This housing holds a robot joint's drive and carries the next link at a right angle. Datum: the open mouth, z = 0, on the drive's axis.

Drive: Ø142 to z = 50, then Ø120, then a Ø122 board to z = 152. Its flange seats at z = 50 with twelve M5 screws on Ø132, the first at 15°, and a 3 mm pin 64 mm out at 180°.

Link: axis along +x at z = 86. Its Ø134.9 spigot ends at x = 87, with sixteen radial M4 threads at x = 96, the first 11.25° from a 4 mm pin 61.5 mm out towards +z. A Ø153 rubber band starts at x = 92, and its Ø147 foot reaches back to x = 90.3.

Cap: Ø153, on a plane through z = 147.5 that rises 15° towards +x. Six M3 pillars on Ø136 stand at z = 160 (±30°), 143 (±90°) and 126 (±150°).

Peak torque is 430 Nm. Splashes. 1,000 a year.

Two crossing hollow cylinders with three open ends suit a sand casting: one core makes the inside and is held at all three openings. I use A356 with 4 mm walls, painted white.

Barrel and stub are both Ø153, to match cap and band, and run into each other through blends that widen to 30 mm on the flanks. A Ø143 pocket clears the gear and leaves 5 mm of wall. The drive bolts to a 12 mm thick shoulder, so its torque enters there and not through the pocket wall.

The stub ends in a Ø135 socket with a 7 mm ring behind its floor. Its lip, Ø142 outside, is the thinnest loaded section: 430 Nm in bending gives about 12 MPa with the countersunk holes taken off. In bending, the hardest loaded M4 carries 2 × 430 ÷ 0.0675 ÷ 16 = 800 N.

The pillars' bosses fan out to the wall, so they don't hold the core in its box. The shoulder does: where it crosses the stub's opening as a free arc, it traps the sand behind it. There the core box needs two loose pieces, which come out with the core and are then turned out of it round the drive's axis. Cored bores keep 2 mm for machining.

The model, in CadQuery:

```python
"""Large housing."""

from math import cos, radians, sin, sqrt
import cadquery as cq

CLEARANCE_HOLE = 4.5
SUNK_HEAD, SUNK_RIM = 7.5, 0.2  # DIN 965
LEAD_IN = 0.5
EDGE = 0.3
REAMING, REAMER_ROOM = 0.2, 0.6
WALL = 4  # of the castings


class Coupling:
    """A spigot in a socket, clocked by a pin and drawn home by countersunk radial screws under a band. Radii; z = 0 where the band ends, the socket lies below."""

    skin = 76.5
    gap = 8
    lip = 71
    socket = 67.5
    passage = 55.5
    floor = -13
    screw = 4
    screws = 16
    pin = 4
    pin_circle = 61.5
    seat = lip - SUNK_RIM


LIP_END, SOCKET_RING, PIN_LENGTH, SINK_RUN_OUT = 2, 7, 8, 1
SCREW_DRAW = 0.15
BAND_FOOT, BAND_FOOT_DEPTH = 2.5, 2  # the unbroken groove that a band stands and seals in


class Cap:
    seam = 61.5  # above the middle of the T, on the axis
    seam_slant = 15
    screw_circle = 68
    screws = 6
    screw = 3
    seats = (84, 77, 70)  # under the screws, above the middle of the T, from the stub's side to the far side
    pillars = (10, 20, 30)  # their lengths down to the casting's bosses


class Gear:
    """Hat-type strain wave gear with its crossed roller bearing. Radii and widths."""

    outer = 71
    ring_width = 15
    race_width = 23.4
    flange_width = 3.6
    fixed_circle = 66
    fixed_screw = 5


class Size:
    """One size of joint. z = 0 at the housing's mouth, +z toward the cap, +x toward the stub or link."""

    barrel = 76.5
    middle = 86  # from the mouth to the axis of the stub
    blend = (9, 4, 30)  # in the crotch by the mouth, in the crotch by the cap, on the flank
    carrier = 60  # the motor carrier's radius behind its flange
    carrier_flange = 8
    carrier_pin = (3, 64)  # diameter, and distance from the axis
    shoulder_width = 12
    shoulder = Gear.ring_width + Gear.race_width + Gear.flange_width + carrier_flange


LARGE_STUB = 92  # from the barrel's axis to the band
CORED, CAST_ROUND = 2, 2.5  # what a cored bore leaves for the cutter; inside corners
BOSS, BOSS_HEIGHT, BOSS_STOCK, BOSS_REACH = 4.5, 7, 1.5, 14  # cast under the cap's screws
SPOT_RUN_OUT = 2  # a pillar's seat runs out over the boss's free sides
GEAR_SCREWS = 12
BLEND_STEPS, BLEND_DEGREE = 60, 8  # points along each side of a blend; one smooth patch without inner knots
SEWING_SCALE = 0.001  # faces are sewn small, so that seams close within a micron


def section(points):
    """Half a section in the XZ plane. A corner is (r, z), (r, z, chamfer) or (r, z, "R", radius)."""
    sketch = cq.Workplane("XZ")
    for k, (r, z, *edge) in enumerate(points):
        corner, size = cq.Vector(r, z), edge[-1] if edge else 0
        back = (cq.Vector(*points[k - 1][:2]) - corner).normalized() * size
        ahead = (cq.Vector(*points[(k + 1) % len(points)][:2]) - corner).normalized() * size
        start, end = corner + back, corner + ahead
        sketch = sketch.lineTo(start.x, start.y) if k else sketch.moveTo(start.x, start.y)
        if edge and edge[0] == "R":
            middle = corner + (back + ahead) * (1 - sqrt(0.5))
            sketch = sketch.threePointArc((middle.x, middle.y), (end.x, end.y))
        elif edge:
            sketch = sketch.lineTo(end.x, end.y)
    return sketch.close()


def placed(part, at):
    return cq.Workplane(obj=part.val().moved(at))


def socket_outline(c):
    """From the band's shoulder over the lip into the socket."""
    return [(c.lip, -c.gap), (c.lip, LIP_END, EDGE), (c.socket, LIP_END, LEAD_IN), (c.socket, c.floor), (c.passage, c.floor, EDGE)]


def socket_cut(c):
    """What the cutter takes from the end of a casting to leave a socket."""
    back = c.floor - SOCKET_RING - 1
    return section([(0, 10), (c.skin + 3, 10), (c.skin + 3, -c.gap), *socket_outline(c), (c.passage, back), (0, back)]).revolve()


def band_foot(c):
    low, high = -c.gap - BAND_FOOT_DEPTH, -c.gap
    return section([(c.lip, low), (c.lip + BAND_FOOT, low), (c.lip + BAND_FOOT, high), (c.lip, high)]).revolve()


def countersunk(c):
    height = (SUNK_HEAD - c.screw) / 2 + SINK_RUN_OUT
    cone = cq.Solid.makeCone(c.screw / 2, SUNK_HEAD / 2 + SINK_RUN_OUT, height, cq.Vector(0, 0, SINK_RUN_OUT - height))
    return cq.Workplane().circle(CLEARANCE_HOLE / 2).extrude(-(c.seat + 1 - c.socket)).union(cq.Workplane(obj=cone))


def coupling_screws(c):
    """Places on a cylinder that look outward."""
    seat = cq.Location((c.seat, 0, -c.gap / 2 - SCREW_DRAW), (0, 1, 0), 90)
    return [cq.Location((0, 0, 0), (0, 0, 1), 360 / c.screws * (k + 0.5)) * seat for k in range(c.screws)]


def reamed_hole(c):
    diameter, depth = c.pin + 0.03, PIN_LENGTH / 2 + 0.3
    place = cq.Workplane(origin=(c.pin_circle, 0, c.floor))
    pilot = place.circle((round(diameter, 1) - REAMING) / 2).extrude(-depth - REAMER_ROOM)
    return place.circle(diameter / 2).extrude(-depth).union(pilot)


def mouth_cut(s):
    """What the cutter takes from a barrel: the room for the gear, the shoulder and the carrier's seat."""
    room, back = Gear.outer + 0.5, s.shoulder + s.shoulder_width + 1
    return section([(0, -20), (s.barrel + 12, -20), (s.barrel + 12, 0), (room, 0), (room, s.shoulder), (s.carrier, s.shoulder, LEAD_IN), (s.carrier, back), (0, back)]).revolve()


def seam_plane(s):
    slant = radians(Cap.seam_slant)
    return cq.Plane((0, 0, s.middle + Cap.seam), (cos(slant), 0, sin(slant)), (-sin(slant), 0, cos(slant)))


def end_of(s, reach):
    """A coupling on the axis of the stub or link."""
    return cq.Location(cq.Plane((reach, 0, s.middle), (0, 0, 1), (1, 0, 0)))


def tee(s, reach, wall=0, low=-12, high=2.5 * Size.middle):
    """The barrel and a branch of the same diameter, blended."""
    r, flank = s.barrel - wall, s.blend[2]
    crotch = {-1: s.blend[0] + wall, 1: s.blend[1] + wall}
    slope = {way: (r + crotch[way] - flank) / r for way in crotch}
    far = 2 * r

    def prism(points):
        return cq.Workplane("XZ").polyline(points).close().extrude(far, both=True)

    def skin(solid, cutter, axis):
        faces = solid.cut(cutter).faces().vals()
        return [f for f in faces if f.geomType() != "PLANE" or abs(f.normalAt().dot(axis)) > 0.999]

    def blend_point(side, way, angle, turn):
        """A point of the blend: angle round the barrel, turn from the barrel to the branch."""
        w, y = r * cos(radians(angle)), side * r * sin(radians(angle))
        end = flank + slope[way] * w
        return cq.Vector(end - (end - w) * cos(radians(turn)), y, way * (end - (end - w) * sin(radians(turn))))

    bottom, top = low - s.middle, high - s.middle
    barrel = cq.Workplane("XZ").polyline([(0, bottom), (-r, bottom), (-r, top), (0, top)]).close().revolve(360, (0, 0, 0), (0, 1, 0))
    branch = cq.Workplane("XZ").polyline([(0, 0), (0, r), (reach, r), (reach, 0)]).close().revolve(360, (0, 0, 0), (1, 0, 0))
    faces = skin(barrel, prism([(0, flank), (far, flank + slope[1] * far), (far, -flank - slope[-1] * far), (0, -flank)]), cq.Vector(0, 0, 1))
    faces += skin(branch, prism([(flank, 0), (flank + slope[1] * far, far), (-far, far), (-far, -far), (flank + slope[-1] * far, -far)]), cq.Vector(1, 0, 0))
    steps = [90 * k / BLEND_STEPS for k in range(BLEND_STEPS + 1)]
    for side in (-1, 1):
        outline = [cq.Edge.makeLine(cq.Vector(0, side * r, -flank), cq.Vector(0, side * r, flank))]
        for way in (-1, 1):
            net = [[blend_point(side, way, angle, turn) for turn in steps] for angle in steps]
            faces.append(cq.Face.makeSplineApprox(net, tol=1e-3, minDeg=BLEND_DEGREE, maxDeg=BLEND_DEGREE))
            outline.append(cq.Edge.makeThreePointArc(*[blend_point(side, way, 90, turn) for turn in (0, 45, 90)]))
        faces.append(cq.Face.makeFromWires(cq.Wire.assembleEdges(outline)))
    small = cq.Compound.makeCompound(faces).scale(SEWING_SCALE)
    shell = cq.Shell.makeShell(small.Faces()).scale(1 / SEWING_SCALE)
    return cq.Workplane(obj=cq.Solid.makeSolid(shell).fix()).translate((0, 0, s.middle))


def barrel_rings(s):
    """What the core leaves in a barrel: stock round the gear, and the shoulder ring with a fillet to the far wall."""
    pad, wall, front, back = Gear.outer + 0.5 - CORED, s.barrel - WALL + 0.15, s.shoulder - CORED, s.shoulder + s.shoulder_width
    rim = max(wall + 1.5, Gear.outer + 2.5)
    stock = section([(pad, -8), (s.barrel + 12, -8), (s.barrel + 12, s.shoulder), (pad - 3, s.shoulder), (pad - 3, front + 0.15), (pad, front + 0.15, "R", 2)]).revolve()
    stock = stock.cut(cq.Workplane("YZ", origin=(0, 0, s.middle)).circle(wall + 0.55).extrude(2 * s.barrel))
    shoulder = section([(s.carrier - CORED, front, "R", 1), (rim, front), (rim, back), (s.carrier - CORED, back, "R", 1)]).revolve()
    far_fillet = (
        section([(wall - 3, back - 1), (wall + 1, back - 1), (wall + 1, back + 3), (wall, back + 3), (wall, back - 0.15, "R", 2), (wall - 3, back - 0.15)])
        .revolve(170, (0, 0, 0), (0, 1, 0))
        .rotate((0, 0, 0), (0, 0, 1), 95)
    )
    return stock.union(shoulder).union(far_fillet)


def socket_ring(c, outer, top):
    """What the core leaves behind a socket."""
    bore, back = c.passage - CORED, c.floor - SOCKET_RING
    return section([(bore, back, "R", 1), (outer, back), (outer, top), (c.socket - CORED, top), (c.socket - CORED, c.floor + CORED, "R", CAST_ROUND), (bore, c.floor + CORED, "R", 1)]).revolve()


def polar(radius, angle):
    return radius * cos(radians(angle)), radius * sin(radians(angle))


def pillar_feet(s):
    """(angle, height) of the foot of each pillar under a cap."""
    seats, lengths = (row + row[::-1] for row in (Cap.seats, Cap.pillars))
    return [(360 / Cap.screws * (k + 0.5), s.middle + seat - length) for k, (seat, length) in enumerate(zip(seats, lengths))]


def cap_bosses(s):
    """What the core leaves under the cap's pillars. Each boss fans out to the wall, so that the core lifts out of its box."""
    bosses = cq.Workplane()
    for angle, z in pillar_feet(s):
        first, last = sorted((angle, 90 if angle < 180 else 270))
        fan = (
            cq.Workplane(origin=(*polar(Cap.screw_circle, angle), z - BOSS_HEIGHT))
            .polyline([(0, 0), polar(BOSS_REACH, first - 5), polar(BOSS_REACH, last + 5)])
            .close()
            .offset2D(BOSS)
            .extrude(BOSS_HEIGHT + BOSS_STOCK)
            .faces("|Z")
            .edges()
            .fillet(1)
        )
        bosses = bosses.add(fan)
    return cq.Workplane(obj=cq.Compound.makeCompound(bosses.solids().vals()))


def machine_barrel(s, housing):
    housing = housing.cut(mouth_cut(s))
    housing = housing.cut(cq.Workplane(seam_plane(s)).rect(500, 500).extrude(200))
    for angle, z in pillar_feet(s):
        spot = cq.Workplane(origin=(*polar(Cap.screw_circle - SPOT_RUN_OUT, angle), z))
        housing = housing.cut(spot.circle(Cap.screw + 1 + SPOT_RUN_OUT).extrude(20))
    for angle, z in pillar_feet(s):
        foot = cq.Workplane(origin=(*polar(Cap.screw_circle, angle), z))
        housing = housing.cut(foot.circle(Cap.screw / 2).extrude(-BOSS_HEIGHT - 0.5))
    shoulder = cq.Workplane(origin=(0, 0, s.shoulder))
    screws = shoulder.polarArray(Gear.fixed_circle, 180 / GEAR_SCREWS, 360, GEAR_SCREWS).circle(Gear.fixed_screw / 2)
    housing = housing.cut(screws.extrude(s.shoulder_width + 0.5))
    pin = cq.Workplane(origin=(-s.carrier_pin[1], 0, s.shoulder)).circle((s.carrier_pin[0] + 0.03) / 2)
    return housing.cut(pin.extrude(s.shoulder_width + 0.5))


def housing_skin(s):
    return tee(s, LARGE_STUB + Coupling.gap + LIP_END + 1)


def housing_room(s, core_print=5):
    c, reach = Coupling, LARGE_STUB + Coupling.gap
    room = tee(s, reach + LIP_END + core_print, WALL, low=-15 - core_print, high=2.5 * s.middle + core_print)
    room = room.cut(placed(socket_ring(c, s.barrel - WALL / 4, LIP_END + core_print + 1), end_of(s, reach)))
    back = (reach + c.floor - SOCKET_RING, 0, s.middle)
    face = room.faces("|X").faces(cq.selectors.NearestToPointSelector(back)).val()
    room = room.newObject(face.outerWire().Edges()).fillet(2)
    room = room.cut(barrel_rings(s))

    # round the bosses where they meet the wall
    bosses = cap_bosses(s)
    skins = [cq.Compound.makeCompound(part.shells().vals()) for part in (bosses, room)]
    room = room.cut(bosses)

    def at_wall(edge):
        middle = cq.Vertex.makeVertex(*edge.positionAt(0.5).toTuple())
        return all(middle.distance(skin) < 0.01 for skin in skins)

    return room.newObject([e for e in room.edges().vals() if at_wall(e)]).fillet(2)


def make_housing(s):
    c, at = Coupling, end_of(s, LARGE_STUB + Coupling.gap)
    housing = machine_barrel(s, housing_skin(s).cut(housing_room(s)))
    housing = housing.cut(placed(socket_cut(c), at)).cut(placed(band_foot(c), at))
    screw = countersunk(c)
    for place in coupling_screws(c):
        housing = housing.cut(placed(screw, at * place))
    return housing.cut(placed(reamed_hole(c), at))


result = make_housing(Size)
```
